- One of four equal walls that form the square column of a robot's pedestal, 540 mm across outside.
- It stands between a floor plate and a top plate whose facing sides are 536 mm apart, and it joins both and its two neighbours for good.
- From the column's axis: the robot's M24 bolts enter the top plate at (±317, ±243) and (±243, ±317), outside the column, so the plate's overhang there needs support.
- Anchor washers, 37 mm across, lie on the floor plate at (±398, ±230) and (±230, ±420). Keep clear of them.
- Load on the whole column: 14 kN down, and 49 kN m of tipping in an emergency stop.
- Indoors, hosed down at times; painted after joining.
- 2,400 a year.

The column needs four equal walls and support outside its corners. One flat piece can do both. It is laser-cut from 15 mm S235 and welded, with no bends.

One end butts against the inner face of the next wall, 255 mm from the axis. The other end runs past its corner, by 100 mm at the foot and 75 at the top, and so becomes the gusset under the overhang. No separate gussets have to be cut, sorted or placed.

At the foot the gusset ends 370 mm from the axis. Its corner there stays 19 mm off the nearest anchor washer.

A 540 mm square tube with 15 mm walls has a section modulus of 5.4 million mm³. The 49 kN m therefore cause 9 MPa, or 13 if they tip it over a corner. Strength doesn't set the thickness; the 15 mm serve a stiff foot under a long arm.

The part in CadQuery (millimetres):

```python
"""Pedestal wall, drawn lying flat: x from the column's axis, y up from the floor plate, z outward from the wall's inner face."""

import cadquery as cq

PEDESTAL_H = 600
FLOOR_PLATE = (900, 940, 25)
TOP_PLATE, FOOT_SEAT = (720, 760, 40), 1  # the seats of the robot's feet are milled that deep into the top plate
COLUMN, WALL_T = 540, 15
WALL_H = PEDESTAL_H + FOOT_SEAT - FLOOR_PLATE[2] - TOP_PLATE[2]
GUSSET_FOOT, GUSSET_TOP = 100, 75  # how far each wall runs past its corner

butt = COLUMN / 2 - WALL_T

result = (
    cq.Workplane("XY")
    .polyline([(-COLUMN / 2 - GUSSET_FOOT, 0), (butt, 0), (butt, WALL_H), (-COLUMN / 2 - GUSSET_TOP, WALL_H)])
    .close()
    .extrude(WALL_T)
)
```
